Under the cargo in a delivery robot's cabin there is a service opening in the plastic liner. I need the plate that closes it and carries the load: 320 N, with its centre up to 60 mm off the middle.

Datum is the middle of the opening's front edge. The opening is 251.6 wide and 251.6 deep, with corner radii of 4.8 at the front and 40.8 at the rear. Two bars support the plate, 11.8 and 233.8 behind the datum. Each is 10 wide and runs from 60 left to 22 right of the middle. Their tops lie 3 mm below the liner's floor at the front. Each has an M4 thread on the middle line.

The door's lock and drive lie beneath the plate and must stay free of it. The lock's top is 4 mm below the liner's floor at the front; it reaches from 26 to 80 right of the middle and from 8.8 to 34.8 behind the datum. The drive's clutch turns 104 left of the middle and 134.8 behind the datum, and its top is 5 mm below the liner's floor at the front.

A soft tray stands on the plate, 1 mm above the liner's floor at the front, so nothing may stick up. Spills and cleaning agents reach it. Yearly need: 2,000.

A flat plate is enough. I laser-cut it from 5052 aluminium and anodise it against spills and cleaners.

It measures 250 x 250 mm, which leaves 0.8 mm to the opening all round. The bars lie 3 mm below the liner's floor and the tray wants 1 mm above it, so the plate is 4 mm thick.

With all 320 N in the middle of the 222 mm span, the moment is 320 x 222/4 = 17.8 N m. The bars bear only 82 mm of the plate's width. If just that strip bends, 82 x 4²/6 = 219 mm³ gives 81 MPa, well under the 190 MPa or so at which 5052-H32 yields, and the plate sags 2.4 mm. If all 250 mm share the load equally, it is 27 MPa and 0.8 mm. The truth lies between.

The lock lies 1 mm under the plate and the clutch 2 mm, so these sums don't show that the loaded plate clears them. Before the order, one plate must carry 320 N at 60 mm to the left and to the right and touch neither. If it touches, I cut it from 4 mm stainless steel instead, which sags little more than a third as much.

A load 60 mm to the right lies beyond the bars' ends and tries to tip the plate. The two screws hold it with 320 x 38/22 = 553 N between them, which M4 carries easily. Their heads are countersunk flush, so the tray lies flat.

The part in OpenSCAD (millimetres):

```openscad
// Bay floor. The origin lies 115.8 behind the brief's datum, on the plate's underside; Y points to the rear.

$fn = 192;
eps = 0.01;

SILL_YS = [-104, 118];
BAY_FLOOR_HALF = 125;
BAY_FLOOR_Y = [-115, 135];
BAY_FLOOR_T = 4;
FRONT_R = 4;
REAR_R = 40;
CLEAR = 4.5;      // M4
SUNK = 2.24 * 4;  // ISO 10642 heads


module bay_floor_plan() {
    hull()
        for (side = [-1, 1]) {
            translate([side * (BAY_FLOOR_HALF - FRONT_R), BAY_FLOOR_Y[0] + FRONT_R])
                circle(FRONT_R);
            translate([side * (BAY_FLOOR_HALF - REAR_R), BAY_FLOOR_Y[1] - REAR_R])
                circle(REAR_R);
        }
}


// A through hole with a 90 degree countersink in the plate's top.
module countersunk_hole() {
    rotate_extrude()
        polygon([
            [0, -eps],
            [CLEAR / 2, -eps],
            [CLEAR / 2, BAY_FLOOR_T - (SUNK - CLEAR) / 2],
            [SUNK / 2 + eps, BAY_FLOOR_T + eps],
            [0, BAY_FLOOR_T + eps]
        ]);
}


difference() {
    linear_extrude(BAY_FLOOR_T)
        bay_floor_plan();
    for (y = SILL_YS)
        translate([0, y, 0])
            countersunk_hole();
}
```
